Two push rods tilt a simulator's deck. Each has a ball-jointed end at top and bottom, and this piece joins the two.

- Ball centres: 156 mm apart at the nominal setting.
- Each end's shank finishes 50 mm from its ball centre and is tapped M12, 22 mm deep. The upper thread is right-hand, the lower left-hand.
- A thin nut, 6 mm high, locks each end.
- The length must be adjustable in place, both ways, by a few millimetres, with a common spanner.
- Load: 4.4 kN, push and pull, reversing constantly.
- Indoor air; 120 a year.

Opposite threads make this a turnbuckle: turn the middle, and both ends move together without being taken off. It is turned from 14 mm hexagon bar in free-cutting 11SMnPb30, so the spanner flats come with the bar.

The shanks leave 56 mm between them. A length of 92 mm puts 18 mm of thread into each end, one and a half diameters, and leaves 4 mm of depth below it. The rod can therefore shorten by 8 mm, or lengthen by 12 with one diameter still engaged.

The hexagon is left only 12 mm long in the middle, so each lock nut has room to back off. Beside it, 4 mm wide grooves of 9.4 mm diameter let the threading tool run out. They are the smallest section: 4,400 / 69.4 = 63 MPa. Under a load that reverses constantly, the notches count too. Square corners in the grooves could raise the stress about threefold, to 190 MPa, and cold-drawn 11SMnPb30 endures only about 180. The corners therefore have 1 mm radii, which bring the factor down to about 2, and the stress to 127 MPa. The cut threads, at 4,400 / 84.3 = 52 MPa and a factor of 2.8, reach 146 MPa: they hold, but with only a fifth in hand. The thread ends have 1.2 mm chamfers.

The part in CadQuery (millimetres):

```python
"""Rod stud. A turnbuckle stud from hexagon bar: M12 right-hand above, left-hand below."""

import math

import cadquery as cq

STUD_L, STUD_AF, STUD_HEX_L, STUD_CHAMFER, RELIEF_D, RELIEF_W = 92, 14, 12, 1.2, 9.4, 4
RELIEF_CORNER = 1  # radius; the load reverses, and square corners could crack


def turned(profile):
    """A body of revolution about z from (radius, z) corners."""
    return cq.Workplane("XZ").polyline(profile).close().revolve(360, (0, 0), (0, 1))


neck, end = STUD_HEX_L / 2 + RELIEF_W, STUD_L / 2
half = [(RELIEF_D / 2, neck), (6, neck), (6, end - STUD_CHAMFER), (6 - STUD_CHAMFER, end), (0, end)]
hexagon = cq.Workplane("XY").polygon(6, STUD_AF / math.cos(math.pi / 6)).extrude(STUD_HEX_L / 2, both=True)
stud = (
    turned([(r, -z) for r, z in half[::-1]] + half)
    .union(hexagon)
    .edges(cq.selectors.RadiusNthSelector(0))
    .fillet(RELIEF_CORNER)  # both corners of each groove
)

result = stud
```
